- Carries the moving half of a pair of zero marks on a robot's forearm. A fitter lines the two up by eye.
- Datum: the forearm's roll axis, and the rear face of the ring that turns with it.
- The ring is 14 mm thick and 156 mm across. It has a flat 77 mm from the axis, 24.9 mm wide and about 13.5 mm long along the axis, with no holes.
- The fixed mark is an engraved plate behind the ring. Its face is 85.9 mm from the axis, its front edge 3 mm behind the datum face, and its line, 0.3 mm wide, runs along the axis.
- The ring turns 155° either way, 1 mm from the fixed housing.
- Welding dust; wiped with a rag.
- 200 a year.

To be read without parallax, both lines should lie at nearly the same height. From the flat at 77 mm to the fixed mark at 85.9 there are 8.9 mm. Plate of 7.94 mm brings this face to 84.9 mm, 1 mm below its partner, with no machining of the thickness.

The block is 12 mm along the axis and 24 mm across, so it fits on the flat and doesn't overhang toward the housing. Its corners have a 1.5 mm radius.

The line is 10 mm long, 0.3 mm wide and 0.3 mm deep, as wide as the one that it meets. At 85 mm radius one line's width is 0.2°. Engraving and outline are done by the same laser in one set-up, which keeps the line in the middle. Mild steel is enough, since nothing loads it; it is blackened, and glued on, as the flat has no holes.

The model, in CadQuery:

```python
"""Zero block.

Drawn lying flat: z = 0 is the glued face, 77 mm from the roll axis, and x runs along that axis.
The origin is the middle of that face, 7 mm in front of the ring's rear face.
"""

import cadquery as cq

HEAVY_PLATE = 7.94
MARK_SIZE = (12, 24)

MARK_TICK = (MARK_SIZE[0] - 2, 0.3)

thick = HEAVY_PLATE

mark = (
    cq.Workplane("XY")
    .rect(*MARK_SIZE)
    .extrude(thick)
    .edges("|Z")
    .fillet(1.5)
)
tick = (
    cq.Workplane("XY")
    .workplane(offset=thick - MARK_TICK[1])
    .rect(*MARK_TICK)
    .extrude(MARK_TICK[1])
)

result = mark.cut(tick)
```
